Three small servo motors on each robot need a cover over the connection end at the rear, 900 covers a year.

The motor's rear face is 76 mm square with 12 mm corner radii. Measured from its centre, two M4 threads, 11 mm deep, lie at (0, ±29). Lead ends need about 6 mm of free height over the middle 55 × 40 mm. Two of the motors stand side by side with their centres 79 mm apart, and both shift a little when their belts are tensioned. All three move with the arm, close to hanging cables, so nothing should stick out that could catch one. There is no load beyond handling and the odd knock.

With only 3 mm between neighbouring motors, the cap can't be wider than the motor itself. It repeats the 76 mm square and its 12 mm corners.

I mill it from 6061-T6 plate, 12 mm thick. The shape is one outline, one pocket and two screw holes, so a casting pattern would save little.

The pocket is 62 × 46 mm and 8 mm deep, which covers the lead ends with room to spare and leaves a 4 mm roof. Its 46 mm lie along the line of the screws: 2 mm of wall remains between the pocket and each counterbore.

The M4 heads bear 7 mm above the motor's face and end 1 mm below the cap's surface, so cables slide over them. Paint matches the arm.

The part in CadQuery (millimetres):

```python
"""Wrist motor cap."""

import cadquery as cq

CLEAR = {3: 3.4, 4: 4.5, 5: 5.5, 6: 6.6, 8: 9, 10: 11, 16: 18}
HEAD = {3: 5.5, 4: 7, 5: 8.5, 6: 10, 8: 13, 10: 16, 12: 18}
SMALL_SIDE = 76
SMALL_CAP_H = 12
SMALL_CAP_SCREWS = [(0, 29), (0, -29)]


def oblong(w, h, r, height):
    """A block standing on the XY plane, with its upright edges rounded."""
    return cq.Workplane("XY").rect(w, h).extrude(height).edges("|Z").fillet(r)


cap = oblong(SMALL_SIDE, SMALL_SIDE, 12, SMALL_CAP_H)
cap = cap.cut(oblong(62, 46, 9, SMALL_CAP_H - 4))

# Clearance holes for cap screws whose heads bear at level 7, counterbored from above.
cap = (
    cap.faces(">Z")
    .workplane(origin=(0, 0, SMALL_CAP_H))
    .pushPoints(SMALL_CAP_SCREWS)
    .cboreHole(CLEAR[4], HEAD[4] + 1, SMALL_CAP_H - 7)
)

result = cap
```
